We need one chassis for a small outdoor rover. Datum: floor level, midway between four wheels; x across, y along, z up.

Wheel shafts lie at y ±130, z 65. Each gearmotor is 37 mm in diameter and 67 mm long over its terminals, its axis 7 mm below the shaft and its front face at x ±84.6. An end plate locates it, with screws at (±16, +12) and (±22.8, -4) from the shaft. Motor leads run to the middle.

A battery of 74 x 55.5 x 68 mm, 0.58 kg, stands at (0, 7). Its clamp needs M3 threads at y -32 and 46, z 95.8. The body sits at z 88 on M3 screws at (±50, ±110) and (±66, -30).

Underneath, at x ±35, lie two live plates with M3 screws at y ±65; the belly stays at least 35 mm up. Each wheel brings up to 15 N, and 7 N sideways in turns. Rain gets in.

Four motor seats, a battery bay and the body's mounts have to keep their places relative to each other, so I make them one piece. For a single chassis, that means filament printing in PLA, belly down.

Two cross housings hold the motors back to back, with a tub 144 mm wide between them. The bores are 38 mm across, 1 mm over the gearbox, because the end plates do the locating. Their roofs are pointed and print without support. The bore's floor is 3 mm thick, which puts the belly at z 36.

Five windows per housing let leads and motor heat into the tub. A kerb 10 mm high holds the battery's foot with 0.5 mm play and a lead-in. Two 12 mm pillars, tied to the kerb by short ribs, take the clamp's inserts.

Water leaves by 4 mm slots in tub, kerb and bores. The live screws come up through bosses 6 mm high, clear of a wet floor.

The model, in CadQuery:

```python
"""Chassis."""

from math import sqrt
import cadquery as cq

TYRE_D = 130
WHEELBASE = 260
AXLE_Z, AXLE_Y = TYRE_D / 2, WHEELBASE / 2
GEARBOX_D = 37
SHAFT_OFFSET = 7
BORE_PLAY = 0.5  # the end plate locates the motor, not the bore
SPAN = 190
END_PLATE_T = 10.4
HOUSING_R, HOUSING_HALF, HOUSING_DROP, RIDGE_W = 27, 26, 3, 24
HOUSING_X, HOUSING_Z, MOTOR_Z = SPAN / 2 - END_PLATE_T, AXLE_Z - HOUSING_DROP, AXLE_Z - SHAFT_OFFSET
BELLY_Z, CHASSIS_TOP = HOUSING_Z - HOUSING_HALF, HOUSING_Z + HOUSING_HALF
TUB_W, TUB_L, TUB_WALL, WINDOW_D, WINDOW_PITCH = 144, 204, 3, 24, 28
KERB_H, KERB_T, KERB_PLAY, KERB_LEAD, PILLAR_D = 10, 3.5, 0.5, 2, 12
DRAIN, DRAIN_X, DRAIN_YS = (4, 20), 58, (-89, -8, 22, 89)
FLOOR_Z = BELLY_Z + TUB_WALL
END_HOLES = [(s * u, v) for s in (-1, 1) for u, v in ((16, 12), (22.8, -4))]  # from the shaft
BOX_HOLES = [(s * x, y) for s in (-1, 1) for x, y in ((50, -110), (66, -30), (50, 110))]
PLATE_X = 35
PLATE_PITCH = 130
PLATE_HOLES = [(s * PLATE_X, e * PLATE_PITCH / 2) for e in (1, -1) for s in (1, -1)]
STUD_Z = FLOOR_Z + 6  # the live studs stand clear of a wet floor
M3_CLEAR = 3.4
LARGE_PILOT = 2.3
INSERT_D = 4
INSERT_L = 6
BOX_FLOOR = 3
DECK_POST = 4.8
DECK_Z = CHASSIS_TOP + BOX_FLOOR + DECK_POST
CELL_D = 18.5
CELLS = (4, 3)
PACK_Y = 7
PACK_W = CELL_D * CELLS[0]
PACK_L = CELL_D * CELLS[1]
CLAMP_PITCH = 78


def both(size, middle=0):
    return middle - size / 2, middle + size / 2


CORNERS = [(1, -1), (-1, -1), (1, 1), (-1, 1)]
CLAMP_HOLES = [(0, PACK_Y + e * CLAMP_PITCH / 2) for e in (-1, 1)]


def block(xs, ys, zs):
    size = (xs[1] - xs[0], ys[1] - ys[0], zs[1] - zs[0])
    return cq.Workplane("XY").box(*size, centered=False).translate((xs[0], ys[0], zs[0]))


def rods(d, zs, places):
    return cq.Workplane("XY", origin=(0, 0, zs[0])).pushPoints(places).circle(d / 2).extrude(zs[1] - zs[0])


def rounded(w, length, r):
    return cq.Sketch().rect(w, length).vertices().fillet(r)


def slab(w, length, r, zs, at=(0, 0)):
    return cq.Workplane("XY", origin=(*at, zs[0])).placeSketch(rounded(w, length, r)).extrude(zs[1] - zs[0])


def teardrop(plane, at, r, roof, reach):
    """A lying hole that prints without support: 45 degree flanks up to a short bridge."""
    touch, bridge = r / sqrt(2), r * sqrt(2) - roof
    return (
        cq.Workplane(plane)
        .center(*at)
        .moveTo(-touch, touch)
        .threePointArc((0, -r), (touch, touch))
        .lineTo(bridge, roof)
        .lineTo(-bridge, roof)
        .close()
        .extrude(reach, both=True)
    )


def housing(y):
    touch, foot = HOUSING_R / sqrt(2), HOUSING_R * sqrt(2) - HOUSING_HALF
    ridge = RIDGE_W / 2
    shoulder = sqrt(HOUSING_R**2 - ridge**2)
    return (
        cq.Workplane("YZ")
        .center(y, HOUSING_Z)
        .moveTo(-foot, -HOUSING_HALF)
        .lineTo(foot, -HOUSING_HALF)
        .lineTo(touch, -touch)
        .threePointArc((HOUSING_R, 0), (ridge, shoulder))
        .lineTo(ridge, HOUSING_HALF)
        .lineTo(-ridge, HOUSING_HALF)
        .lineTo(-ridge, shoulder)
        .threePointArc((-HOUSING_R, 0), (-touch, -touch))
        .close()
        .extrude(HOUSING_X, both=True)
    )


def bay(room):
    return PACK_W + 2 * room, PACK_L + 2 * room, CELL_D / 2 + room


chassis = block(both(TUB_W), both(WHEELBASE), (BELLY_Z, CHASSIS_TOP))
chassis = chassis.union(housing(-AXLE_Y)).union(housing(AXLE_Y))
chassis = chassis.cut(slab(TUB_W - 2 * TUB_WALL, TUB_L, 4, (FLOOR_Z, CHASSIS_TOP)))

# motor bores with their lead-ins, and windows to the tub for the leads and the motors' heat
bore = GEARBOX_D / 2 + BORE_PLAY
for y in (-AXLE_Y, AXLE_Y):
    chassis = chassis.cut(teardrop("YZ", (y, MOTOR_Z), bore, bore + 3.5, HOUSING_X))
for s, e in CORNERS:
    lead_in = cq.Solid.makeCone(
        bore - 0.1,
        bore + 0.6,
        0.7,
        pnt=cq.Vector(s * (HOUSING_X - 0.6), e * AXLE_Y, MOTOR_Z),
        dir=cq.Vector(s, 0, 0),
    )
    chassis = chassis.cut(cq.Workplane(obj=lead_in))
for i in range(-2, 3):
    chassis = chassis.cut(teardrop("XZ", (i * WINDOW_PITCH, MOTOR_Z), WINDOW_D / 2, WINDOW_D / 2 + 3, AXLE_Y))
for s in (-1, 1):
    pilots = (
        cq.Workplane("YZ", origin=(s * HOUSING_X, 0, 0))
        .pushPoints([(e * AXLE_Y + u, AXLE_Z + v) for e in (-1, 1) for u, v in END_HOLES])
        .circle(LARGE_PILOT / 2)
        .extrude(-s * 11)
    )
    chassis = chassis.cut(pilots)

# floor ribs, and the kerb round the battery with its lead-in
kerb = (FLOOR_Z, FLOOR_Z + KERB_H)
kerb_lead = (
    cq.Workplane("XY", origin=(0, PACK_Y, kerb[1] - KERB_LEAD))
    .placeSketch(
        rounded(*bay(KERB_PLAY)),
        rounded(*bay(KERB_PLAY + KERB_LEAD)).moved(cq.Location(cq.Vector(0, 0, KERB_LEAD))),
    )
    .loft()
)
chassis = (
    chassis.union(block(both(TUB_W - TUB_WALL), both(TUB_WALL, PACK_Y), kerb))
    .union(block(both(TUB_WALL), both(CLAMP_PITCH, PACK_Y), kerb))
    .union(slab(*bay(KERB_PLAY + KERB_T), kerb, (0, PACK_Y)))
    .cut(slab(*bay(KERB_PLAY), kerb, (0, PACK_Y)))
    .cut(kerb_lead)
)

# pillars and inserts for the box and for the battery's clamp
chassis = (
    chassis.union(rods(10, (FLOOR_Z, CHASSIS_TOP), [hole for hole in BOX_HOLES if abs(hole[1]) < TUB_L / 2]))
    .cut(rods(INSERT_D, (CHASSIS_TOP - INSERT_L - 1.5, CHASSIS_TOP), BOX_HOLES))
    .union(rods(PILLAR_D, (FLOOR_Z, DECK_Z), CLAMP_HOLES))
    .cut(rods(INSERT_D, (DECK_Z - INSERT_L - 4, DECK_Z), CLAMP_HOLES))
)

# bosses for the charging plates' screws; drains of tub, kerb and motor bores, which also let the cooling air in
chassis = chassis.union(rods(10, (FLOOR_Z, STUD_Z), PLATE_HOLES)).cut(rods(M3_CLEAR, (BELLY_Z, STUD_Z), PLATE_HOLES))
belly = cq.Workplane("XY", origin=(0, 0, BELLY_Z))
tub_drains = (
    belly.pushPoints([(s * DRAIN_X, y) for s in (-1, 1) for y in DRAIN_YS])
    .slot2D(DRAIN[1], DRAIN[0], 90)
    .extrude(2 * TUB_WALL)
)
cross_drains = (
    cq.Workplane("XY", origin=(0, 0, BELLY_Z))
    .pushPoints(
        [(0, y) for y in both(PACK_L - DRAIN[0], PACK_Y)] + [(s * DRAIN_X, e * AXLE_Y) for s, e in CORNERS]
    )
    .slot2D(DRAIN[1], DRAIN[0])
    .extrude(2 * TUB_WALL)
)
chassis = chassis.cut(tub_drains).cut(cross_drains)

result = chassis
```
